- Locates the rear of a 0.9 kg welding torch. A clamp elsewhere holds its handle, but lets it slide along the handle and turn about it until tightened. This part must stop the slide at a repeatable place and let a technician aim the torch.
- Datum: the holder's end face; heights from the torch's centreline.
- Holder: M5 threads 10.5 mm deep at 9 mm either side, height −3. Two 4 mm dowels on the middle, at heights 5 and −11, stand 6 mm out.
- Torch: 36.5 mm wide, its flat rear 14 mm from the datum. A 45° bevel runs from height 8 at the rear to height 18, 10 mm further on. The handle runs downward and leans 22° toward the holder; its axis passes height −10 at 79 mm from the datum.
- Torches vary by up to 1 mm in width and 0.8 mm in length, and must not jam.
- 600 a year.

If the fork fitted the torch closely, it would fight the clamp. So it touches only where it must: a 4 mm cross pin meets the bevel and stops the slide, and an M5 set screw in each cheek turns the torch to its aim. Everything else stands clear, 0.75 mm at each cheek and 1.5 mm at the floor, which covers the variation between torches.

The slot is therefore 38 mm wide in a body of 50 mm, and each cheek is 6 mm thick, enough for a 6 mm set screw. The pin is pressed into both cheeks, so it is held at each end.

The base is 12.5 mm thick. Its two M5 heads sink 5.5 mm, below the floor, and keep 7 mm of metal under them. Two dowels place it on the holder. It is milled from 6061 block, with the cheeks' holes drilled in a jig.

The part in build123d (millimetres):

```python
"""Torch fork. Fixes the two freedoms that the clamp's seat leaves: the torch slides up its handle until its bevel meets the cross pin, and two set screws
aim it about the handle. Floor and cheeks stand clear, so a torch that is 0.8 longer or shorter, or 1 wider, still lies in its seat.
The holder's end face lies at z = 208, and z runs on toward the torch; y is the height from the torch's centreline."""

import math
from dataclasses import dataclass
from build123d import *

PITCH = {2.5: 0.45, 3: 0.5, 4: 0.7, 5: 0.8, 6: 1, 8: 1.25, 12: 1.75, 20: 1.5}
CLEARANCE = {2.5: 2.9, 3: 3.4, 4: 4.5, 5: 5.5, 6: 6.6, 8: 9, 12: 13}
PRESSED, SLIDING = -0.02, 0.03  # reamers for a dowel's two ends
HOLDER_END = 208
TORCH_WIDTH = 36.5
TORCH_REAR = 222
TORCH_TOP = 18
TORCH_BEVEL = 10
FORK_WIDTH, FORK_HEEL, FORK_END, FORK_PIN = 50, -16, 240, (4, 50)
FORK_PLAY, FORK_GAP = 0.75, 1.5  # between the torch and each cheek, and between its rear face and the floor
FORK_SCREWS, FORK_DOWELS, FORK_MIDDLE, FORK_FLOOR, FORK_SET_SCREW_AT = 18, 16, -3, 7, 232
FORK_SLOT, FORK_ROOT = TORCH_WIDTH + 2 * FORK_PLAY, TORCH_REAR - FORK_GAP
ABOVE = (Align.CENTER, Align.CENTER, Align.MIN)


def chamfered(corners):
    """The points of an outline; a corner given as (a, b, size) is chamfered."""
    points = []
    for k, (a, b, *size) in enumerate(corners):
        for other in (corners[k - 1], corners[(k + 1) % len(corners)]) if size else ():
            share = size[0] / math.dist((a, b), other[:2])
            points.append((a + (other[0] - a) * share, b + (other[1] - b) * share))
        if not size:
            points.append((a, b))
    return points


def section(corners, plane=Plane.XZ):
    """A sketch of an outline; on the XZ plane its points are (radius, z), to be revolved."""
    with BuildSketch(plane) as sketch:
        Polygon(*chamfered(corners), align=None)
    return sketch.sketch


@dataclass
class Holes:
    """A pattern of like holes. Each place is a mouth, with its z out of the metal."""
    places: list
    d: float
    depth: float
    kind: str = "drill"  # or "ream" or "tap"
    blind: bool = False
    countersink: float = 0
    counterbore: tuple = ()  # diameter, depth
    above: float = 0  # how far the cut starts above the mouth, on a round or sloping face
    fine: float = 0  # pitch of a fine thread

    @property
    def pitch(self):
        return self.fine or PITCH.get(self.d, 0)

    @property
    def core(self):
        return round(self.d - self.pitch, 2 if self.d < 3 else 1) if self.kind == "tap" else self.d

    @property
    def drilled(self):
        """Depth of the drill's full diameter."""
        return self.depth + self.blind * {"tap": 2 * self.pitch, "ream": 0.6, "drill": 0}[self.kind]

    def moved(self, frame):
        return Holes([frame * p for p in self.places], *list(vars(self).values())[1:])


def cut_holes(patterns):
    for holes in patterns:
        r, top = holes.d / 2, holes.above
        wide = max(holes.countersink / 2, holes.counterbore[0] / 2 if holes.counterbore else r)
        outline = [(0, top + 0.01), (wide, top + 0.01)]
        if holes.countersink:
            outline = [(0, top + 0.01), (wide + top + 0.01, top + 0.01), (r, r - wide)]
        if holes.counterbore:
            outline += [(wide, -holes.counterbore[1]), (r, -holes.counterbore[1])]
        if holes.blind and holes.kind == "tap":
            outline += [(r, -holes.depth), (holes.core / 2, -holes.depth), (holes.core / 2, -holes.drilled), (0, -holes.drilled - 0.3 * holes.core)]
        else:
            outline += [(r, -holes.drilled), (0, -holes.drilled - 0.6 * r * holes.blind)]
        with BuildPart(mode=Mode.PRIVATE) as drill:
            revolve(section(outline), Axis.Z)
        with Locations(*holes.places):
            add(drill.part, mode=Mode.SUBTRACT)


FLIP = Rot(180, 0, 0)
FORK_SCREW_PLACES = [Pos(side * FORK_SCREWS / 2, FORK_MIDDLE, HOLDER_END) for side in (-1, 1)]
FORK_DOWEL_PLACES = [Pos(0, FORK_MIDDLE + side * FORK_DOWELS / 2, HOLDER_END) for side in (-1, 1)]
FORK_PIN_PLACE = Pos(FORK_WIDTH / 2, TORCH_TOP - TORCH_BEVEL, TORCH_REAR) * Rot(45, 0, 0) * Pos(0, 5, -FORK_PIN[0] / 2) * Rot(0, 90, 0)
FORK_SET_SCREW_PLACES = [Pos(side * FORK_WIDTH / 2, FORK_MIDDLE, FORK_SET_SCREW_AT) * Rot(0, side * 90, 0) for side in (-1, 1)]


def fork_sketch():
    back = TORCH_TOP - TORCH_BEVEL + 1
    with BuildSketch(Plane.YZ.offset(-FORK_WIDTH / 2)) as sketch:
        Polygon((FORK_HEEL, HOLDER_END), (back, HOLDER_END), (TORCH_TOP, TORCH_REAR), (TORCH_TOP, TORCH_REAR + 7), (back, FORK_END), (FORK_HEEL, FORK_END), align=None)
        fillet([v for v in sketch.vertices() if v.Y > HOLDER_END], 4)
    return sketch.sketch


def fork_holes():
    base, cheek = FORK_ROOT - HOLDER_END, (FORK_WIDTH - FORK_SLOT) / 2
    return [Holes([p * Pos(0, 0, base) for p in FORK_SCREW_PLACES], CLEARANCE[5], base, counterbore=(9, base - FORK_FLOOR)),
            Holes([p * Pos(0, 0, base) for p in FORK_DOWEL_PLACES], 4 + SLIDING, base, "ream"),
            Holes([FORK_PIN_PLACE, FORK_PIN_PLACE * Pos(0, 0, -FORK_WIDTH) * FLIP], FORK_PIN[0] + PRESSED, cheek, "ream"),
            Holes(FORK_SET_SCREW_PLACES, 5, cheek, "tap")]


with BuildPart() as fork:
    extrude(fork_sketch(), FORK_WIDTH, dir=(1, 0, 0))
    with Locations((0, 0, FORK_ROOT)):
        Box(FORK_SLOT, FORK_WIDTH, FORK_END - FORK_ROOT, align=ABOVE, mode=Mode.SUBTRACT)
    cut_holes(fork_holes())

result = fork.part
```
